This piece holds the rear grille at a distance behind a machine's cooler. It continues the cooler housing to the rear. Heights are from the deck that the housing stands on; lengths are from the housing's rear edge.
- Housing: 760 wide and 665 high outside, 3 mm sheet, open at the rear.
- M8 bolts through each side of the housing, 15 ahead of its edge, at heights 146 and 612.
- A 3 mm rear plate, 760 wide, is welded in at the back; its rear face stands 97 behind the edge.
- It must come off in one piece for cleaning the cooler, and take knocks when reversing.
- 25 a year, outdoors, hot air inside.

I make it as a hoop open at the bottom: one strip of 3 mm S235, laser-cut with its holes and folded twice. An open bottom lets the whole tail slide on from behind, and chaff fall out.

Its inner faces match the housing's 760 mm, with 0.5 mm to spare over the roof. The strip is 127 wide. It covers the 97 mm behind the housing and laps 30 mm over it, which puts the bolts in the middle of the lap, 15 mm from either edge. The legs end 10 mm above the deck, so they don't scrape it.

The bends have an inner radius of 7, and the rear plate's corners follow that, so it can be welded along both sides and the top. Mild steel folds easily, and 3 mm dents rather than tears when it is backed into something.

CAD program (build123d, mm):

```python
"""Tail band. The deck lies at z = 620 and the housing's rear edge at y = 1235; +y points to the rear."""

import math
from build123d import *

COOLER_Z = 620
HOUSING_X = 380
HOUSING_TOP = 1285
HOUSING_T = 3
TAIL_Y = 1332
FRAME_BOLTS = [(1220, 766), (1220, 1232)]
BACK = (0, 1, 0)
LEFT = (1, 0, 0)
ON_FLOOR = (Align.CENTER, Align.CENTER, Align.MIN)


def sin(a):
    return math.sin(math.radians(a))


def cos(a):
    return math.cos(math.radians(a))


def tan(a):
    return math.tan(math.radians(a))


def polar(r, angle, about=(0, 0)):
    return about[0] + r * cos(angle), about[1] + r * sin(angle)


def heading(a, b):
    return math.degrees(math.atan2(b[1] - a[1], b[0] - a[0]))


def rounded(points, radius=0, closed=True):
    """A wire through the points; a point's third number, or else radius, rounds that corner."""
    corners = []
    for k, p in enumerate(points):
        here, r = Vector(p[:2]), p[2] if len(p) > 2 else radius
        if not r or not closed and k in (0, len(points) - 1):
            corners.append([here])
            continue
        a, b = ((Vector(q[:2]) - here).normalized() for q in (points[k - 1], points[(k + 1) % len(points)]))
        half = a.get_angle(b) / 2
        corners.append([here + a * (r / tan(half)), here + (a + b).normalized() * (r / sin(half) - r), here + b * (r / tan(half))])
    edges = []
    for k, corner in enumerate(corners):
        if len(corner) == 3:
            edges.append(Edge.make_three_point_arc(*corner))
        if closed or k < len(corners) - 1:
            edges.append(Edge.make_line(corner[-1], corners[(k + 1) % len(corners)][0]))
    return Wire(edges)


def outline(points, radius=0):
    face = Face(rounded(points, radius))
    return face if face.normal_at().Z > 0 else Face(rounded(points[::-1], radius))


def beside(points, distance):
    """The open line through the points, moved to its left."""
    ways = [heading(a, b) for a, b in zip(points, points[1:])]
    turns = [(b - a + 180) % 360 - 180 for a, b in zip(ways[:1] + ways, ways + ways[-1:])]
    return [polar(distance / cos(turn / 2), way + turn / 2 + 90, p) for p, way, turn in zip(points, ways[:1] + ways, turns)], turns


def folded(points, t, radius):
    """The section of a folded sheet that lies to the left of the points; radius is the inner one."""
    other, turns = beside(points, t)
    radii = [(p[2] if len(p) > 2 else radius) for p in points]
    near = [(*p[:2], turn and r + t * (turn > 0)) for p, r, turn in zip(points, radii, turns)]
    far = [(*p, turn and r + t * (turn < 0)) for p, r, turn in zip(other, radii, turns)]
    return outline(near + far[::-1])


def rod(start, way, d, length, mode=Mode.ADD):
    with Locations(facing(start, way)):
        Cylinder(d / 2, length, align=ON_FLOOR, mode=mode)


def bore(start, way, d, length):
    rod(start, way, d, length, Mode.SUBTRACT)


def facing(at, way):
    """The place at which a piece's z points that way; its x lies along y if the way is along x."""
    return Plane(at, x_dir=BACK if abs(way[0]) > 0.9 else LEFT, z_dir=way).location


def mirrored(points):
    return [(-p[0], *p[1:]) for p in points]


def both_sides(half):
    return half + mirrored(half)[::-1]


TAIL_Z = COOLER_Z + 10

with BuildPart() as rim:
    with BuildSketch(Plane.XZ.offset(-TAIL_Y)):
        add(folded(both_sides([(-HOUSING_X, TAIL_Z), (-HOUSING_X, HOUSING_TOP + 0.5)]), HOUSING_T, 7))
    extrude(amount=TAIL_Y - FRAME_BOLTS[0][0] + 15)
    for y, z in FRAME_BOLTS:
        bore((-2 * HOUSING_X, y, z), LEFT, 9, 4 * HOUSING_X)

result = rim.part
```
